Springs 12.7 mm across and 6.4 mm high hop off a spiral track on to a ramp that leads them out of a bowl, and this piece must steer them outward on the way. Positions are from the bowl's axis. The track ends at 90°, between 131 and 153 mm radius, and at its inner edge its face is about 0.5 mm above the ramp's. The ramp ends at 29°, where a chute begins at about 169 mm radius; its crowned face has a radius of 900 mm and banks 9° outward. On the outer side runs a wall of 153 mm radius, centred at x = 42.7, y = 6.0 mm. Nothing may catch an arriving spring; the bowl vibrates, is dry, and 300 are built a year.

A curb on the ramp's inner side is enough, because the bank already draws the springs outward. I make it a 2 mm stainless strip, laser cut and rolled to 132 mm inside radius. It runs from 131.5 mm radius at 90° to 169 mm at 29°. Its arc is then nearly concentric with the outer wall and leaves a lane of about 20 mm that ends on the chute.

It stands 4 mm over the ramp: above the middle of a flat spring, at 3.2 mm, so the spring can't tip over it.

The nose is the risky spot. Track and ramp fall outward at about 10°, which is 0.3 to 0.4 mm across the strip's 2 mm. With level edges, a tip 0.5 mm high at its inner face would on the lane side be 0.9 mm over the ramp and 0.4 mm proud of the track: a blunt step that can catch a spring at the track's inner edge. It would also hang 0.4 mm clear of the ramp there, and grinding its top flush would leave a loose sliver 0.1 mm thick. So the lower edge and the top of the nose slant outward with the ramp. The tip lies on the ramp across its whole width. It begins only about 0.3 mm high, at least 0.1 mm under the track's face on both sides, and climbs at 1 in 3 to full height, so arriving springs pass over it. The laser cuts square edges, so both slants are ground after rolling, and any weld that rises over the tip is dressed down to the slope. The lower edge is cut to the ramp's crown, so it can be welded without forcing.

The model, in build123d:

```python
"""Ramp lip. Stands on the ramp and steers the parts out to the chute; its nose starts low, just past the end of the spiral track. Drawn about its own centre."""

import math
from build123d import *

TOUCH = 0.03  # under the middle of a flat end that bears on a curved or milled face
PAST, THROUGH = 2, 15  # how far a cut runs past an edge, and each way through a curved sheet
PLATE_R = 150
SHEET_T = 2
SKIRT_T = 3
BOWL_IN = PLATE_R + SKIRT_T
BOWL_R = BOWL_IN + SHEET_T
RIM_Z = 333
SEAM_DROP = 0.6  # the parts step down about this far at each seam of the track, so that no weld stands in their way
FLARE_FROM = 90
FLARE_TO = 29
FLARE_SWING = 16
FLARE_Z = 299
RAMP_ANGLE = 65
RAMP_BANK = 9
RAMP_CROWN_R = 900
RAMP_APEX_Z = 326.5 - SEAM_DROP
LIP_START_R, LIP_END_R, LIP_R, LIP_H, LIP_TIP_H, LIP_NOSE = 131.5, 169, 132, 4, 0.3, 12
PAN_R = 224


def sin(angle):
    return math.sin(math.radians(angle))


def cos(angle):
    return math.cos(math.radians(angle))


def polar(radius, angle):
    return (radius * cos(angle), radius * sin(angle))


def facing(angle, radius=0, z=0):
    """The upright plane that looks outward at that angle: x counter-clockwise, y up."""
    return Plane(origin=(*polar(radius, angle), z), x_dir=polar(1, angle + 90), z_dir=polar(1, angle))


def sector(inner, outer, start, end):
    """Part of a ring, counter-clockwise from start to end."""
    with BuildSketch() as sketch:
        with BuildLine():
            CenterArc((0, 0), outer, start, end - start)
            Line(polar(outer, end), polar(inner, end))
            CenterArc((0, 0), inner, end, start - end)
            Line(polar(inner, start), polar(outer, start))
        make_face()
    return sketch.sketch


def rolled(inner, thickness, start, end, height):
    """A strip rolled about the axis, standing on z = 0."""
    with BuildPart() as strip:
        extrude(sector(inner, inner + thickness, start, end), amount=height, dir=(0, 0, 1))
    return strip.part


FLARE_CENTRE = Vector(polar(BOWL_R, FLARE_FROM)) - Vector(polar(BOWL_R, FLARE_FROM + FLARE_SWING))
RAMP = Pos(FLARE_CENTRE.X, FLARE_CENTRE.Y, RAMP_APEX_Z) * Rot(0, 0, RAMP_ANGLE) * Rot(0, RAMP_BANK, 0) * Pos(0, 0, -RAMP_CROWN_R)


def off_axis(point):
    return math.hypot(point.X, point.Y)


def under_ramp(depth, zero):
    """All that lies deeper than depth under the ramp's crowned face, for a piece whose origin is at the height zero."""
    with BuildPart() as room:
        with Locations(Pos(0, 0, -zero) * RAMP * Rot(0, 90, 0)):
            Cylinder(RAMP_CROWN_R - depth, 4 * PAN_R)
    return room.part


LIP_ENDS = (Vector(polar(LIP_START_R, FLARE_FROM)) + Vector(SHEET_T / 2, 0), Vector(polar(LIP_END_R, FLARE_TO)))
LIP_CENTRE = RadiusArc(*LIP_ENDS, LIP_R).edge().arc_center
LIP_FROM, LIP_TO = [(end - LIP_CENTRE).get_angle(Vector(1, 0)) for end in LIP_ENDS]

own = Pos(-LIP_CENTRE)
with BuildPart() as form:
    add(rolled(LIP_R - SHEET_T, SHEET_T, LIP_TO, LIP_FROM, RIM_Z - FLARE_Z))
    add(own * under_ramp(-LIP_H, FLARE_Z), mode=Mode.INTERSECT)
with BuildPart() as lip:
    thicken(form.faces().filter_by(lambda face: all(off_axis(v) > LIP_R - TOUCH for v in face.vertices()))[0], amount=SHEET_T)
    # lower edge and nose slant outward with the ramp, so that the tip lies on it and starts under the track's face
    add(own * under_ramp(-TOUCH, FLARE_Z), mode=Mode.SUBTRACT)
    tip = lip.vertices().sort_by_distance(polar(LIP_R + SHEET_T, LIP_FROM))[0].Z + LIP_TIP_H
    with BuildSketch(facing(LIP_FROM, LIP_R + SHEET_T, tip).location * Rot(RAMP_BANK, 0, 0)):
        Polygon((0, 0), (PAST, 0), (PAST, 2 * LIP_H), (-2 * LIP_NOSE, 2 * LIP_H), align=None)
    extrude(amount=THROUGH, both=True, mode=Mode.SUBTRACT)

result = lip.part
```
